A quadcopter stands on four of these, and swinging one down must also clamp a flat strap above its hinge, which locks an arm. All sizes are from the hinge axis. The hinge is a pin 8 mm across and 15.2 mm long, crossed by a vertical M4 screw with a 7 mm head below. Springs pull the pin up with 255 N and can give 1 mm more. With the leg down the strap's underside is 10 mm above the axis; folded inward by 97°, the leg must let it come to 7.7 mm. The hub turns in a socket 16 mm wide at the strap. An M5 foot stud enters from below, 86 mm out and 92 mm down, on a line 5° off the hub's, so that folded legs pass each other. A lock nut, 8 mm across flats, holds it from above. A hard landing puts 50 N up on the foot. Yearly need: 12,000, for use in snow and grit down to -10 °C.

Clamping and standing are both done by the shape of the hub, so the leg is one moulding. PA6-GF30 takes the cam's pressure and the bending.

The hub is a cam with one flat 10 mm from the axis for the leg down and one at 7.7 mm for it folded. Between them a crest of 10.5 mm makes the springs give 0.5 mm, so the leg snaps over and stays.

The first flat ends in a heel 9 mm from the axis, which stops the leg. The springs begin to give at 255 × 9 / 77 = 30 N on the foot. They go flat at about 330 N, after 1 mm. A foot load of 50 N asks 50 × 77 / 9 = 430 N of them, so by then the leg has leaned out by 7°, and the heel stops it there. The foot's lever has grown to 96 mm and the heel's has shrunk to 7.7 mm, so the heel carries 50 × 96 / 7.7 = about 620 N.

The hub is a fork, 7.5 mm wide inside, for the screw's head. The fork runs on as an open channel behind a 2.6 mm web, so the blade stays thin-walled and its core draws straight out. Only the pin's bore needs a slide. The blade bends 12 mm out to make the 5° offset.

The part in CadQuery (millimetres):

```python
"""Leg."""

import math
import cadquery as cq

DRAFT = 1
HUB_R, CAM_DOWN, CAM_FOLDED, CAM_BLEND, CAM_HEEL = 10.5, 10, 7.7, 3, 9
LEG_FOLD = 97
LEG_SKEW, LEG_BEND = 5, 12  # every hub is turned the same way against its blade, which bends at that x, so that folded legs pass each other
LEG_REACH, LEG_TIP = 86, (-87.5, -92)
FOOT_AT = (LEG_REACH * math.cos(math.radians(LEG_SKEW)), -LEG_REACH * math.sin(math.radians(LEG_SKEW)))
LEG_BACK = [(11.5, 2), (35, -31), (58, -62), (71, -79), (80, LEG_TIP[0])]
LEG_FRONT = [(75, LEG_TIP[1]), (66, -85.5), (49, -66), (27, -39), (4, -10)]
LEG_HALF, FORK_HALF, LEG_WEB = 7.6, 3.75, 2.6
BARREL_D = 8


def slope(degrees):
    return math.tan(math.radians(degrees))


def polar(r, degrees, x=0, y=0):
    return x + r * math.cos(math.radians(degrees)), y + r * math.sin(math.radians(degrees))


def leg_back(depth):
    """The leg's outer face, that far inside."""
    return [(x - 0.8 * depth * (k < 4), z - depth * (0.6 if k < 4 else 1)) for k, (x, z) in enumerate(LEG_BACK)]


def cam_blend(flat, normal, way):
    """The round between the hub and a flat that lies so far from the axis in that direction: its centre, its end on the flat and its end on the hub."""
    angle = normal + way * math.degrees(math.acos((flat - CAM_BLEND) / (HUB_R - CAM_BLEND)))
    centre = polar(HUB_R - CAM_BLEND, angle)
    return centre, polar(CAM_BLEND, normal, *centre), polar(HUB_R, angle)


CAM_BLENDS = [cam_blend(CAM_DOWN, 90, 1), cam_blend(CAM_FOLDED, 90 + LEG_FOLD, -1), cam_blend(CAM_FOLDED, 90 + LEG_FOLD, 1)]


def leg_plan(half, end, z, inset, tip=0):
    """A strip that runs straight through the hub and then toward the foot, as a wire at z with each edge moved in by the inset."""
    skew = math.atan2(FOOT_AT[1], FOOT_AT[0] - LEG_BEND)
    bend = inset * math.tan(skew / 2)
    side = half - inset
    far = end - inset
    shift = (far - LEG_BEND) * math.tan(skew)
    far_side = half - inset / math.cos(skew)
    points = [
        (-20 + inset, -side),
        (LEG_BEND - bend, -side),
        (far, shift - far_side),
        (far, shift + far_side),
        (LEG_BEND + bend, side),
        (-20 + inset, side),
    ]
    wire = cq.Wire.makePolygon([cq.Vector(x, y, z) for x, y in points], close=True)
    if tip:
        wire = wire.fillet2D(tip - inset, [v for v in wire.Vertices() if v.X > far - 0.01])
    return wire


(_, down, crest), (_, folded, crest_end), (_, folded_end, under) = CAM_BLENDS
end = LEG_REACH + 6.5

blade = cq.Solid.makeLoft(
    [leg_plan(LEG_HALF, end + 1.3, z, -z * slope(DRAFT), 6.8) for z in (12, -94)],
    True,
)
leg = (
    cq.Workplane("XZ")
    .spline(LEG_FRONT, tangents=[(-1, 0), (-0.62, 0.78)])
    .lineTo(*polar(HUB_R, 285))
    .radiusArc(under, HUB_R)
    .radiusArc(folded_end, CAM_BLEND)
    .lineTo(*folded)
    .radiusArc(crest_end, CAM_BLEND)
    .radiusArc(crest, HUB_R)
    .radiusArc(down, CAM_BLEND)
    .lineTo(CAM_HEEL, CAM_DOWN)
    .lineTo(*LEG_BACK[0])
    .spline(LEG_BACK, tangents=[(0.5, -0.87), (1, 0)])
    .lineTo(end + 1, LEG_TIP[0])
    .lineTo(end + 1, LEG_TIP[1])
    .close()
    .extrude(20, both=True)
    .intersect(blade)
)

# the fork for the pivot screw runs on as a channel under the blade
inner = leg_back(LEG_WEB)
fork_half = FORK_HALF + 101 * slope(0.55)
channel = cq.Solid.makeLoft(
    [leg_plan(fork_half, 100, z, (z + 101) * slope(0.55)) for z in (-101, 15)],
    True,
)
fork = (
    cq.Workplane("XZ")
    .spline(inner[:4], tangents=[(0.5, -0.87), (0.62, -0.78)])
    .lineTo(73, -85)
    .lineTo(73.5, -100)
    .lineTo(-16, -100)
    .lineTo(-16, 14)
    .lineTo(4.6, 14)
    .lineTo(4.8, 7.5)
    .close()
    .extrude(20, both=True)
    .intersect(channel)
)

hub_bore = cq.Workplane("XZ").circle(BARREL_D / 2 + 0.05).extrude(10, both=True)
foot_hole = cq.Workplane("XY", origin=(FOOT_AT[0], FOOT_AT[1], -100)).circle(5.2 / 2).extrude(20)

result = leg.cut(fork).cut(hub_bore).cut(foot_hole)
```
